This is the middle tube of a three-stage lifting column, 150 a year, used indoors. Datum: its axis at the lower end, z up.

- It slides in a tube of 161.4 × 134.7 mm (x × y) and round one of 133 × 106.3 mm with R8 corners.
- Pads of 30 × 18 mm run between them: 2.85 mm thick with 0.25 mm play on the x faces, 2.75 mm with 0.35 mm on the y faces.
- Eight pads sit outside at z 16: y ±47.25 and x ±60.6. Eight sit inside at z 544: y ±36.15 and x ±49.5. Each has two 7.2 mm pegs, 2 mm long, 7 mm above and below its centre, which are pressed into 7 mm holes. Sixteen more pads, eight at the outer tube's head and eight at the inner tube's foot, slide along this tube in the same lines.
- A plate below and a rim above, 560 mm apart, have M6 screws at (±69.6, ±56.25), reaching in 24 and 13.5 mm.
- Bending is 1,040 N m about y; each loaded pair of pads presses with 6.5 kN.

Pads and play need a 3.1 mm gap on every side, which fixes the outside at 155.2 × 128.5 mm and the wall under the pads at 8 mm. Bending gives only about 6 MPa; the local push of the pads matters more. An extruded 6061 profile gives straight, constant tracks for one die, and anodising finishes them.

Between the tracks the wall is hollowed from inside to 6 mm, which saves 0.6 kg. The corners are solid round the M6 threads, 28 mm deep, and still clear the inner tube's corners by 1.4 mm.

The outer pads' peg holes are blind, 2.1 mm deep. For the inner pads, holes go right through the −x and +y walls. They guide a long drill into the walls opposite, whose outsides stay whole. The ends' outer edges are broken by 0.3 mm.

CAD program (CadQuery, mm):

```python
"""Middle stage."""

import cadquery as cq

UP, DOWN = (0, 0, 1), (0, 0, -1)
SIDES = (-1, 1)
CORNERS = [(-1, -1), (1, -1), (1, 1), (-1, 1)]
PITCH = {3: 0.5, 4: 0.7, 5: 0.8, 6: 1, 8: 1.25, 10: 1.5, 12: 1.75, 16: 2}
TAP_DRILL = {3: 2.5, 4: 3.3, 5: 4.2, 6: 5, 8: 6.8, 10: 8.5, 12: 10.2, 16: 14}
BREAK = 0.3  # dressed off the cut edges of pieces that are too large to tumble
STAGE_L, STAGE_R, STAGE_WALL, GLIDE_GAP = 560, 8, 8, 3.1
STEP = STAGE_WALL + GLIDE_GAP
LOWER = (177.4, 150.7)
MIDDLE = (LOWER[0] - 2 * STEP, LOWER[1] - 2 * STEP)
UPPER = (MIDDLE[0] - 2 * STEP, MIDDLE[1] - 2 * STEP)
RECESS_SLOPE = 3
TRACK, HOLLOW = 44, 2  # the middle stage is thick where the gliders run, and hollowed from inside between
PORT_BOSS, PORT_TAP = 12.6, 28  # solid corners that take the screws
GLIDER_IN = 17
GLIDER_END = 16
PEG_D = 7
PEG_L = 2
PEG_AT = 7


def drill(d, depth, mouth=()):
    """The shape of a hole from the origin up, with the cone of a 118 degree drill; mouth: the outline of a wider start."""
    outline = [(0, 0), *(mouth or [(d / 2, 0)]), (d / 2, depth), (0, depth + 0.3 * d)]
    return cq.Workplane("XZ").polyline(outline).close().revolve(360, (0, 0), (0, 1)).val()


def ports(size):
    return [(sx * (size[0] / 2 - STAGE_R), sy * (size[1] / 2 - STAGE_R)) for sx, sy in CORNERS]


def glider_places(size):
    """Two places on each face of a stage: x, y and the face's normal."""
    x, y = size[0] / 2, size[1] / 2
    return [p for sx, sy in CORNERS for p in ((sx * x, sy * (y - GLIDER_IN), (sx, 0, 0)), (sx * (x - GLIDER_IN), sy * y, (0, sy, 0)))]


def stage_cavity(size, wall, hollow):
    """The inside of a stage, around its solid corners; the walls are hollowed between the tracks."""
    cavity = cq.Workplane("XY").rect(size[0] - 2 * wall, size[1] - 2 * wall).extrude(STAGE_L)
    for turn in (0, 90, 180, 270):
        half, outside = size[turn % 180 // 90] / 2, size[1 - turn % 180 // 90] / 2
        edge, face = half - TRACK, outside - wall
        cavity = cavity.union(
            cq.Workplane("XY")
            .polyline([(-edge, face), (edge, face), (edge - RECESS_SLOPE, face + hollow), (RECESS_SLOPE - edge, face + hollow)])
            .close()
            .extrude(STAGE_L)
            .rotate((0, 0, 0), (0, 0, 1), turn)
        )
    return cavity.cut(cq.Workplane("XY").pushPoints(ports(size)).circle(PORT_BOSS / 2).extrude(STAGE_L))


def port_holes(size):
    tapped = drill(TAP_DRILL[6], PORT_TAP + 3 * PITCH[6], [(3, 0), (3, PORT_TAP), (TAP_DRILL[6] / 2, PORT_TAP)])
    return [(tapped, (*p, z), way) for z, way in ((0, UP), (STAGE_L, DOWN)) for p in ports(size)]


def foot_peg_holes(size, depth=PEG_L + 0.1):
    blind = drill(PEG_D, depth)
    return [(blind, (x, y, GLIDER_END + s * PEG_AT), -cq.Vector(n)) for x, y, n in glider_places(size) for s in SIDES]


def head_peg_holes(inner):
    """Through the -x and +y walls; these guide an extension drill into the walls that face them, whose outsides stay whole"""
    through = drill(PEG_D, STAGE_WALL, [(PEG_D / 2 + BREAK, 0), (PEG_D / 2, BREAK)])
    blind = drill(PEG_D, PEG_L + 0.1)
    places = [(cq.Vector(x, y, STAGE_L - GLIDER_END + s * PEG_AT), cq.Vector(n)) for x, y, n in glider_places(inner) for s in SIDES]
    return [(through, p + n * STEP, -n) for p, n in places if n.x - n.y < 0] + [
        (blind, p + n * GLIDE_GAP, n) for p, n in places if n.x - n.y > 0]


profile = (
    cq.Workplane("XY")
    .rect(*MIDDLE)
    .extrude(STAGE_L)
    .edges("|Z")
    .fillet(STAGE_R)
    .faces("|Z")
    .edges()
    .chamfer(BREAK)
    .cut(stage_cavity(MIDDLE, STAGE_WALL, HOLLOW))
)

for tool, place, along in port_holes(MIDDLE) + foot_peg_holes(MIDDLE) + head_peg_holes(UPPER):
    profile = profile.cut(cq.Workplane(obj=tool.moved(cq.Plane(origin=place, normal=along).location)))

result = profile
```
